The debris basket of a pool robot is lifted by a handle on its cover. At the rear, two of these parts join cover and basket. The cover must swing open about the top edge of the rear wall and then lift off, but never let go while shut. Measure y rearward and z up from the pool floor, in mm; x from the part's own middle.

- Basket wall: 2 thick, outer face at y -24, top at z 162. A slot in it is 13 wide, from z 150.3 to 153.9.
- Cover: a seat facing down at z 196, with a 3.3 hole at y -39 for a 2.9 screw from above.
- The cover opens at least 60°.
- Behind the wall, another filter begins at y -14.
- Load: 15 N each, with the basket full of water.
- 40,000 a year, in chlorinated water.

For the cover to swing about the wall's top edge, whatever passes the slot must follow a circle about that edge. So the hook is an arc, with radii of 8.35 and 11.35, that goes out through the slot and rises behind the wall.

Its tip stands 42° past the wall. It comes free after about 56° of swing, which the cover's 60° allows, and until then it can't slip out. The tip ends at about y -16.4, clear of the filter behind.

The section is 12 × 3. With 15 N at the wall, about 9 from the upright, it bends at 15 × 9 / 18 = 7.5 MPa. Acetal carries that and slides well in the slot.

Above the arc an upright climbs to a round boss under the cover's seat, and a 3 mm web joins the two. The piece is injection moulded, parted in its middle, with a slide for the screw hole.

The model, in FreeCAD:

```python
"""Cover hook. Passes a slot in the basket's rear wall and rises behind it; it comes out only when the cover is swung open."""

import math
import FreeCAD as App
import Part
from FreeCAD import Vector

DRAFT = 0.6
PILOT = {2.9: 2.3, 4.2: 3.35, 6.3: 5.05}  # cored holes for thread-forming screws
BOSS = {2.9: 6.2, 4.2: 8.4}
BASKET_Y1 = -24
BASKET_Z1 = 162
COVER_HOOKS, HOOK_SEAT = [(s * 52, -39) for s in (-1, 1)], 196
HOOK_W = 12
HOOK_RADII = (8.35, 11.35)
HOOK_TIP = 312


def tan(degrees):
    return math.tan(math.radians(degrees))


def outline(corners, w=0.0):
    """A closed wire at height w through corners (u, v)."""
    points = [Vector(u, v, w) for u, v in corners]
    return Part.makePolygon(points + points[:1])


def pilot(screw, mouth, floor, at):
    high, radius = mouth - floor, PILOT[screw] / 2
    return Part.makeCone(radius - high * tan(0.52), radius, high, Vector(at[0], at[1], floor))


# sketches in y and z, extruded along x
SIDE = App.Placement(Vector(0, 0, 0), App.Rotation(Vector(1, 1, 1), 120))


def hook_hole():
    return pilot(2.9, HOOK_SEAT + 3, HOOK_SEAT - 10, (0, COVER_HOOKS[0][1]))


y, top = COVER_HOOKS[0][1], HOOK_SEAT - 8
inner, outer = HOOK_RADII
half = HOOK_W / 2
inset = half * tan(DRAFT)  # how far each side has moved in at the hook's flanks


def shank(d):
    """Corners of the straight shank, with its sides moved in by d."""
    u0, u1 = BASKET_Y1 - outer + d, BASKET_Y1 - inner - d
    return [(u0, BASKET_Z1), (u1, BASKET_Z1), (u1, top - d), (u0, top - d)]


def sector(d):
    """Corners around the bent part of the hook, with the tip's end moved in by d."""
    reach = 20
    lean = math.radians(360 - HOOK_TIP)
    u = BASKET_Y1 - d / math.sin(lean)
    return [
        (BASKET_Y1 - reach, BASKET_Z1),
        (u, BASKET_Z1),
        (u + reach / math.tan(lean), BASKET_Z1 - reach),
        (BASKET_Y1 - reach, BASKET_Z1 - reach),
    ]


# one half of the hook, narrowing from the middle to its flank
centre = Vector(BASKET_Y1, BASKET_Z1, 0)
ring = Part.makeCone(outer, outer - inset, half, centre).cut(Part.makeCone(inner, inner + inset, half, centre))
bend = ring.common(Part.makeLoft([outline(sector(0)), outline(sector(inset), half)], True, True))
stem = Part.makeLoft([outline(shank(0)), outline(shank(inset), half)], True, True)
side = bend.fuse(stem).removeSplitter()
hook = side.fuse(side.mirror(Vector(0, 0, 0), Vector(0, 0, 1)))
hook = hook.transformed(SIDE.toMatrix())

# rib between the shank and the screw boss
back = BASKET_Y1 - outer + 1
corners = [(back, BASKET_Z1 - 4), (back, HOOK_SEAT - 1), (y, HOOK_SEAT - 1), (y - 2, HOOK_SEAT - 11)]
points = [Vector(-1.5, u, v) for u, v in corners]
rib = Part.Face(Part.makePolygon(points + points[:1])).extrude(Vector(3, 0, 0))

boss = Part.makeCylinder(BOSS[2.9] / 2, 11, Vector(0, y, HOOK_SEAT - 11))
hook = hook.multiFuse([rib, boss]).removeSplitter()
hook = hook.cut(hook_hole())

result = hook
Part.show(result)
```
